Two 13 kg batteries ride in the nose of a mower that works on 45-degree banks, and each needs a hold-down, 400 a year. A battery is 165 mm long, 197 mm wide and 170 mm high. Seen from its middle on the tray floor, M6 nuts in the tray lie 100.5 mm ahead and behind, and the terminals stand 75 mm to either side. A foam pad, 120 × 40 × 10 mm, goes on top of the battery and should stay squeezed by about 3 mm. Bumps can throw the battery upward with its own weight, 130 N.

The hold-down passes over the battery between its terminals, down both ends and onto the tray's nuts. Flat bar bent four times does all of this, and a stock section needs only bending and two drilled holes.

I use 40 × 2 mm S235, as wide as the pad. Its edges stay 20 mm from the middle, well away from the terminals. With 130 N spread over the pad, the top sees 3.5 N m, or about 130 MPa, below yield.

Inside it is 168 mm long, so it drops over the battery with 1.5 mm at each end and also keeps it from sliding forward or back. The inside height is 177 mm: battery and pad make 180 mm, and the bolts squeeze out the remaining 3 mm. Black paint protects it from acid and damp.

The part in CadQuery (millimetres):

```python
"""Battery strap."""

import cadquery as cq

SIDES = (-1, 1)  # front, rear
CLEAR = {3: 3.4, 4: 4.5, 5: 5.5, 6: 6.6, 8: 9, 10: 11, 12: 13.5, 16: 17.5}  # clearance holes
BATTERY = (165, 197, 170)
STRAP_T, STRAP_W, STRAP_FOOT = 2, 40, 19
PAD, PAD_SQUEEZE = (120, STRAP_W, 10), 3
STRAP_H = BATTERY[2] + PAD[2] - PAD_SQUEEZE

STRAP_HOLE = BATTERY[0] / 2 + STRAP_T + STRAP_FOOT - 3
STRAP_HALF, STRAP_END = BATTERY[0] / 2 + 1.5, STRAP_HOLE + 10

half, foot = STRAP_HALF, STRAP_END
top_x, top_z = half - STRAP_T, STRAP_H - STRAP_T  # centre of the top bend
low_x, low_z = half + 2 * STRAP_T, 2 * STRAP_T  # centre of the foot bend

strap = (
    cq.Workplane("XZ")
    .moveTo(0, STRAP_H + STRAP_T)
    .lineTo(top_x, STRAP_H + STRAP_T)
    .tangentArcPoint((half + STRAP_T, top_z), relative=False)
    .lineTo(half + STRAP_T, low_z)
    .tangentArcPoint((low_x, STRAP_T), relative=False)
    .lineTo(foot, STRAP_T)
    .lineTo(foot, 0)
    .lineTo(low_x, 0)
    .tangentArcPoint((half, low_z), relative=False)
    .lineTo(half, top_z)
    .tangentArcPoint((top_x, STRAP_H), relative=False)
    .lineTo(0, STRAP_H)
    .mirrorY()
    .extrude(STRAP_W / 2, both=True)
    .copyWorkplane(cq.Workplane("XY"))
    .pushPoints([(s * STRAP_HOLE, 0) for s in SIDES])
    .circle(CLEAR[6] / 2)
    .cutBlind(STRAP_T)
)

result = strap
```
